- Fixed axle for a free-running main wheel of a pool robot.
- Datum: distance from the robot's centre along the axle.
- Support: two tray walls, at 128.7 to 131.7 mm and 141 to 144 mm. Both have an 11.1 mm hole with a flat 4.85 mm from its centre. Inboard lies the open dirt bin.
- Wheel hub: its bore is 9.76 mm at 145.1, narrowing to 9.26 mm at its outer seat, 168.5. The tyre's middle is at 163.
- A washer, 12 mm across, keeps the hub on. Its thread-forming screw is 3.5 × 13 mm.
- Load: 48 N on the wheel when the water-filled robot is set down. In use about 33 rpm.
- Chlorinated water and sand, no lubricant.
- 100,000 a year.

Wet, ungreased running at 33 rpm suits acetal, and moulding gives journal, key and screw hole in one shot.

- The pin is pushed through from the dirt bin. A 16 mm flange stops it on the inner wall and takes any outward pull.
- Its root, 11 mm thick, bears in both walls. A flat keeps it from turning while the screw is driven.
- The flat falls only from 4.8 to 4.76 mm from the axis, and runs out to the journal, 15.4 mm from the flange. The journal starts at 4.75 mm, so the pin draws straight from the mould. With the journal's draft of 0.6° the flat would deepen to 4.64 mm, an undercut of 0.1 mm. Its own draft is just 0.15°, but acetal shrinks by about 2%, away from this face and onto the core.
- The journal tapers from 9.5 to 9 mm. That is mould draft, and the hub's bore follows it with about 0.13 mm of clearance a side.
- The end stands at 168.8 mm, 0.3 mm beyond the hub's seat. The washer clamps on the pin, and the wheel stays free.
- The core is hollow, to keep the walls even, and narrows to a 2.7 to 3 mm hole for the screw.
- At the outer wall's face, 48 N × 19 mm is 912 N·mm. On a section of 9.5 mm with a 5.3 mm bore that is 12 MPa, low for acetal.

The model, in CadQuery:

```python
"""Wheel pin. z runs outward along the axle from the flange's outer face, 128.6 mm from the robot's centre; the flat, on +x, faces down."""

import math
import cadquery as cq

WALL = 2.5
TRAY_WALL = 3
BAY_R = 144
PILLAR_X = 131.5
WHEEL_X = 151
HUB_SEAT = 17.5
PIN_ROOT_R, PIN_FLAT, PIN_R = 5.5, 4.8, 4.5
PIN_X = PILLAR_X - TRAY_WALL + 0.1
PIN_L = WHEEL_X + HUB_SEAT + 0.3 - PIN_X


def tan(degrees):
    return math.tan(math.radians(degrees))


def make_wheel_pin():
    root = BAY_R - PIN_X
    pin = (
        cq.Workplane("XZ")
        .polyline([
            (2.9, -WALL), (8, -WALL), (8, 0), (PIN_ROOT_R, 0),
            (PIN_ROOT_R - 0.13, root - 0.5), (PIN_R + 0.25, root),
            (PIN_R, PIN_L - 0.5), (PIN_R - 0.5, PIN_L),
            (1.5, PIN_L), (1.35, PIN_L - 14), (2.5, PIN_L - 15.5),
        ])
        .close()
        .revolve(360, (0, 0, 0), (0, 1, 0))
    )
    flat = (
        cq.Workplane("XZ")
        .polyline([(PIN_FLAT, 0), (7, 0), (7, root), (PIN_FLAT - root * tan(0.15), root)])
        .close()
        .extrude(6, both=True)
    )
    return pin.cut(flat)  # stays just outside the journal, so that the pin draws from the mould


result = make_wheel_pin()
```
